Design the ring that fills the running gap at a robot's large joints. On one side is the flat side of a clamp, which reaches from 59 to 75 mm radius; take it as datum. Facing it, 1.5 mm away, is the end of the joint's housing, a flat face from 71.5 to 76 mm radius. The two turn against each other at up to 120°/s, back and forth, for the life of the arm. A rubber band stretched over the clamp at 75 mm radius closes the gap from outside and keeps the ring in. The ring goes on before the clamp, over a flange 124 mm across. It carries no load, can't be greased, and must keep grinding dust from working inward. Each arm has two: 2,400 a year.

With no grease and a rubbing speed of only 2.09 × 0.075 = 0.16 m/s, PTFE is the natural choice. The ring is a flat washer, turned from tube and parted off, with no split because it slips over the flange whole.

It is 1.2 mm thick in the 1.5 mm gap. The 0.3 mm of play keeps it from being pinched when the housing's face runs slightly out. Outside it measures 149.8 mm, 0.1 mm a side under the band's seat, so the band doesn't squeeze it when cold. As it warms past 19 °C, PTFE swells by about a third of a percent, 0.25 mm on this radius, which alone takes up that 0.1 mm. From there it grows by about 0.0001 per kelvin more than the aluminium clamp, another 0.22 mm in 30 K. At some 50 °C the ring thus pushes the band out by 0.25 + 0.22 - 0.1 = 0.37 mm, and the soft rubber gives. Inside it measures 137.8 mm. That gives 3.4 mm of overlap with the housing's face, and the dust has to creep along that width.

The part in CadQuery (millimetres):

```python
"""Large wear ring. Z = 0 is the middle of the clamp's width and Z points to the housing; the clamp's flat side, the datum, lies at Z = 5.5."""

import cadquery as cq

NECK = 7
CLAMP_WIDTH = 11
BAND_SEAT = 1
WEAR_PLAY = 0.3

radius = 76
outer = radius - BAND_SEAT - 0.1
inner = outer - 6
low, high = CLAMP_WIDTH / 2, NECK - WEAR_PLAY

result = cq.Workplane("XY").workplane(offset=low).circle(outer).circle(inner).extrude(high - low)
```
